This plate joins a robot arm's round foot to the top of a lifting column. The datum is the centre of its upper face.

- Below: a column 165 mm square, with four M10 threads at ±62, ±62 mm.
- Above: a flat foot 240 mm across. Six M10 screws on a 210 mm circle, the first at 30°, reach 19 mm below the datum face. Two 8 mm dowels stand on a 226 mm circle at 120° and 300°, 12 mm deep.
- At the side: a cable bracket bears on a flat edge 120 mm from the centre, with two M5 screws at y = -28 and 10, 14.5 mm down.
- Apart from the dowels, nothing may stand above the upper face.
- Load: tipping moment or twist up to 1290 N m, when one of the arm's brakes slips.
- Dusty hall, wet cleaning.
- 500 a year.

Two screw patterns meet here, and the foot's screws need threads in the plate itself. Steel S235 takes them directly: an M10 engages 19 mm. The blank is laser cut from 20 mm plate, drilled and tapped, then ground on both faces to 19.5 mm so that foot and column sit flat. Nickel protects it from the wet.

Tipped across a diagonal, the worst column screw takes 1290 / 0.175 = 7.4 kN. The foot's six screws take at most 4 × 1290 / (6 × 0.21) = 4.1 kN each.

The column screws' heads are sunk 11 mm, 1 mm below the surface, which leaves 8.5 mm of steel under them. The outline is a 240 mm square with 85 mm corner radii. It keeps a flat edge for the bracket and stands at most 15 mm beyond the round foot at the corners. The rims have 0.5 mm chamfers.

The model, in CadQuery:

```python
"""Top plate."""

import cadquery as cq

PITCH = {2.5: 0.45, 3: 0.5, 4: 0.7, 5: 0.8, 6: 1, 8: 1.25, 10: 1.5}
TAP_DRILL = {2.5: 2.05, 3: 2.5, 4: 3.3, 5: 4.2, 6: 5, 8: 6.8, 10: 8.5}
CLEARANCE = {2.5: 2.9, 3: 3.4, 4: 4.5, 5: 5.5, 6: 6.6, 8: 9, 10: 11}
COUNTERBORE = {2.5: 5, 3: 6, 4: 7.5, 5: 9, 6: 10.5, 8: 14, 10: 17}

DOWEL, DOWEL_LENGTH, DOWEL_PROUD = 8, 18, 6  # dowels are pressed into this plate, and slip into the foot
FOOT_SCREWS = 6
FOOT_CIRCLE = 210
FOOT_SCREW = 10
FOOT_DOWEL_CIRCLE, FOOT_DOWEL_ANGLE, FOOT_TURN = 226, 60, 60  # the foot stands turned by 60 degrees, which puts its dowels at 120 and 300
COLUMN_PORTS = 124
PLATE, PLATE_CORNER, PLATE_STOCK, PLATE_EDGE = 240, 85, 20, 0.5
PLATE_THICKNESS = PLATE_STOCK - 0.5  # ground flat on both faces
BRACKET_DROP = 7
BRACKET_SCREWS = (-28, 10)
BRACKET_SCREW_DROP = 7.5


def tap(body, plane, places, size, depth):
    """Blind threads down from the places on a workplane, drilled three pitches deeper."""
    body = body.copyWorkplane(plane).pushPoints(places).hole(size, depth)
    return body.copyWorkplane(plane).pushPoints(places).hole(TAP_DRILL[size], depth + 3 * PITCH[size])


plate = (
    cq.Workplane("XY")
    .rect(PLATE, PLATE)
    .extrude(-PLATE_THICKNESS)
    .edges("|Z")
    .fillet(PLATE_CORNER)
    .faces("|Z")
    .edges()
    .chamfer(PLATE_EDGE)
)
top = cq.Workplane("XY")
plate = (
    plate.copyWorkplane(top)
    .rarray(COLUMN_PORTS, COLUMN_PORTS, 2, 2)
    .cboreHole(CLEARANCE[10], COUNTERBORE[10], 11)
)
plate = (
    plate.copyWorkplane(top)
    .polarArray(FOOT_CIRCLE / 2, 180 / FOOT_SCREWS, 360, FOOT_SCREWS)
    .hole(FOOT_SCREW)
)
plate = (
    plate.copyWorkplane(top)
    .polarArray(FOOT_DOWEL_CIRCLE / 2, FOOT_DOWEL_ANGLE + FOOT_TURN, 360, 2)
    .hole(DOWEL, DOWEL_LENGTH - DOWEL_PROUD + 0.5)
)
side = cq.Workplane("YZ", origin=(PLATE / 2, 0, -BRACKET_DROP - BRACKET_SCREW_DROP))
plate = tap(plate, side, [(y, 0) for y in BRACKET_SCREWS], 5, 10)

result = plate
```
